- **Job:** closes one end of a pool robot's roller, joins it to a track wheel, and at one of the four ends takes the drive.
- **Datum:** the roller core's end face; distances outward, in mm.
- **Core:** bore 44, with four inner ribs 3 wide and 3 deep.
- **Cradle:** radius 28.8, about 6.5 to 9.6 out; it holds the roller during assembly.
- **Drive:** an idler of module 2, 20 teeth, 20°, at 47 centres, face 15.5 to 23.5. The roller needs 27 teeth. Torque up to 4.3 N m.
- **Bush on the 10 mm axle:** body 14 across, from 8.3 to 16.3; flange 17.8 across, to 18.3; two keys, 3 wide, 17.4 over both.
- **Track wheel:** seats at 24.5; its hub is 18 across and 6 long, with a key 2.8 wide; three 3.5 mm screws on radius 16.5.
- **Conditions:** wet, gritty, no grease. 80,000 a year.

Gear, bearing seat and coupling all have to be concentric, so they are one moulding. Acetal suits teeth that run wet without grease.

At 4.3 N m the pitch line, at 27 mm radius, carries 159 N. The teeth are 8 mm wide and overlap the idler's by 7 mm, which gives 159 / (7 x 2 x 0.35) = 32 MPa at the root. The toothed rim is hollow, with 2.8 mm of wall under the roots, so that it cools evenly.

A spigot 20 mm long pushes into the core, and its four slots take the core's ribs. If all the torque passes on, each rib carries about 52 N. The slotted collar of 28 mm radius lies in the cradle with 0.8 mm to spare.

The bush drops in from outside on its keys, and the wheel's hub then shuts it in. A keyway clocks the wheel, and three bosses tied to the rim take the screws. Three holes drain the inside. The mould parts in the flange and needs no slides.

The part in build123d (millimetres):

```python
"""End ring."""

import math
from functools import cache
from build123d import *

GAP = 0.3
DRAFT, PIN_DRAFT = 0.75, 0.55
SLOPE = math.tan(math.radians(DRAFT))
LEAD = 0.5  # lead-in chamfers
PILOT = {2.9: 2.3, 3.5: 2.8, 4.2: 3.35}
BOSS = {2.9: 6.6, 3.5: 7.5, 4.2: 8.8}
FOAM_Y = 139
CORE_D, CORE_WALL, CORE_RIB, CORE_RIBS, CORE_SPIGOT = 51, 3.5, 3, 4, 20
COLLAR_R, COLLAR_SLOTS, RING_FLANGE_R, RING_FLANGE_Y, GEAR_Y, GEAR_WIDE = 28, 12, 31, 151, 153.5, 8
WHEEL_Y = 163.5
WHEEL_SCREW_R, WHEEL_SCREWS, HUB_D, HUB_LONG, HUB_KEY = 16.5, 3, 18, 6, 2.8
BUSH_D, BUSH_LONG, BUSH_FLANGE, BUSH_KEY = 14, 8, 2, (17.4, 3, 1.8)
RING_BUSH_Y = WHEEL_Y - HUB_LONG - BUSH_FLANGE - 0.2
MODULE, BACKLASH = 2, 0.3
RING_TEETH = 27
Z = Vector(0, 0, 1)


def pin(at, way, d, length, draft=0):
    """A round boss or hole from a point; with draft it narrows along its way."""
    plane = Plane(at, z_dir=way)
    if not draft:
        return Solid.make_cylinder(d / 2, length, plane)
    return Solid.make_cone(d / 2, d / 2 - length * math.tan(math.radians(draft)), length, plane)


def lead_in(at, way, d, size=LEAD):
    """The chamfer at the mouth of a hole."""
    return Solid.make_cone(d / 2 + size, d / 2 - size, 2 * size, Plane(at, z_dir=way))


def pilot(at, way, screw, depth):
    """The blind hole for a thread-forming screw."""
    return [pin(at, way, PILOT[screw] + 0.1, depth, PIN_DRAFT), lead_in(at, way, PILOT[screw] + 0.1, 0.4)]


def pad(at, size, r, z0, z1, spread=0):
    """A block with round corners and the given size at z0; each side moves out by spread for each mm toward z1."""
    wires = []
    for z, more in ((z0, 0), (z1, spread * abs(z1 - z0))):
        wire = Wire.make_rect(size[0] + 2 * more, size[1] + 2 * more, Plane((*at, z)))
        wires.append(wire.fillet_2d(r + more, wire.vertices()) if r else wire)
    return Solid.make_loft(wires, True) if spread else Solid.extrude(Face(wires[0]), Z * (z1 - z0))


def turned(points):
    """A profile (r, z) revolved about Z."""
    return Solid.revolve(Face(Wire.make_polygon([(r, 0, z) for r, z in points])), 360, Axis.Z)


def ring_of(r, count, start=0):
    return [(r * math.cos(a), r * math.sin(a)) for a in (math.radians(start + 360 * k / count) for k in range(count))]


def gear_outline(teeth):
    """Involute teeth of 20 degrees, one of them on +X."""
    r = MODULE * teeth / 2
    base, tip, root = r * math.cos(math.radians(20)), r + MODULE, r - 1.25 * MODULE

    def half_angle(at):
        roll = math.acos(min(base / at, 1))
        return (math.pi * MODULE / 2 - BACKLASH / 2) / (2 * r) + math.tan(math.radians(20)) - math.radians(20) - math.tan(roll) + roll

    def point(at, angle):
        return Vector(at * math.cos(angle), at * math.sin(angle))

    start = max(base, root + 0.5)
    radii = [start + (tip - start) * f for f in (0, 0.15, 0.4, 0.7, 1)]
    edges, pitch, foot = [], 2 * math.pi / teeth, half_angle(start) + 0.3 / root
    for a in (k * pitch for k in range(teeth)):
        up, down = [point(v, a - half_angle(v)) for v in radii], [point(v, a + half_angle(v)) for v in radii[::-1]]
        edges += [Edge.make_line(point(root, a - foot), up[0]), Edge.make_spline(up), Edge.make_line(up[-1], down[0]), Edge.make_spline(down),
                  Edge.make_line(down[-1], point(root, a + foot)), Edge.make_line(point(root, a + foot), point(root, a + pitch - foot))]
    return Face(Wire(edges))


@cache
def make_end_ring():
    flange, gear, end, bush = (y - FOAM_Y for y in (RING_FLANGE_Y, GEAR_Y, WHEEL_Y, RING_BUSH_Y))
    spigot, pitch = CORE_D / 2 - CORE_WALL + 0.02, 360 / COLLAR_SLOTS
    with BuildPart() as p:
        add(pin((0, 0, flange), Z, 2 * RING_FLANGE_R, gear - flange))
        # Slotted collar, ribs that stop the core, and a spigot whose slots take the core's ribs
        add(turned([(COLLAR_R - 2.2, 0.4), (COLLAR_R - 0.2, 0.4), (COLLAR_R, flange), (COLLAR_R - 2.4, flange)]))
        add(turned([(spigot - 2.1, -CORE_SPIGOT), (spigot - 0.8, -CORE_SPIGOT), (spigot - 0.18, 3 - CORE_SPIGOT), (spigot, -4), (spigot, 0),
                    (spigot + 0.2, flange), (spigot - 2.5, flange)]))
        add([Rot(0, 0, (k + 0.5) * pitch) * pad((spigot + 2, 0), (5.4, 1.6), 0, 0, flange, 0.01) for k in range(COLLAR_SLOTS)])
        add([Rot(0, 0, k * pitch) * pad((COLLAR_R - 1, 0), (4, 3.4), 0, flange, 0, 0.02) for k in range(COLLAR_SLOTS)]
            + [Rot(0, 0, 360 * k / CORE_RIBS) * pad((spigot - 1, 0), (6, CORE_RIB + 0.1), 0, 0.2, -CORE_SPIGOT - 1, 0.01) for k in range(CORE_RIBS)], mode=Mode.SUBTRACT)
        # The gear
        extrude(Pos(0, 0, gear) * gear_outline(RING_TEETH), GEAR_WIDE, dir=Z)
        add(pin((0, 0, gear), Z, 48.4, end - gear, 2))
        add(pin((0, 0, gear), Z, 43.4, end, -DRAFT), mode=Mode.SUBTRACT)
        # Hub: a keyed bush centres the gear on the axle, and the wheel's keyed hub shuts it in
        add([pin((0, 0, gear), Z, HUB_D + 4.6, end - gear - GAP, DRAFT), pin((0, 0, gear), -Z, BUSH_D + 5, gear - bush + BUSH_LONG, DRAFT)])
        add([pin((0, 0, end), -Z, HUB_D + 0.45, end - bush, PIN_DRAFT), lead_in((0, 0, end - GAP), -Z, HUB_D + 0.45), pin((0, 0, 0), Z, BUSH_D, end),
             bush_keyway(bush), pad((-HUB_D / 2 - 1, 0), (5, HUB_KEY + GAP), 0, end - HUB_LONG + 0.7, end, 0.01)], mode=Mode.SUBTRACT)
        # Three screw bosses, each tied to the rim, and drain holes
        for angle in range(0, 360, 360 // WHEEL_SCREWS):
            add([Rot(0, 0, angle) * part for part in (pin((WHEEL_SCREW_R, 0, end), -Z, BOSS[3.5], end - gear, -DRAFT),
                                                      pad((WHEEL_SCREW_R + 4.2, 0), (3, 1.6), 0, end, gear, SLOPE))])
        add([hole for at in ring_of(WHEEL_SCREW_R, WHEEL_SCREWS) for hole in pilot((*at, end), -Z, 3.5, end - gear + 1.3)]
            + [pin((*at, 0), Z, 5, end) for at in ring_of(15.4, WHEEL_SCREWS, 60)], mode=Mode.SUBTRACT)
    return p.part


def bush_keyway(z):
    return pad((0, 0), (BUSH_KEY[0] + 0.4, BUSH_KEY[1] + GAP), 0, z - BUSH_KEY[2] - 0.2, z)


result = make_end_ring()
```
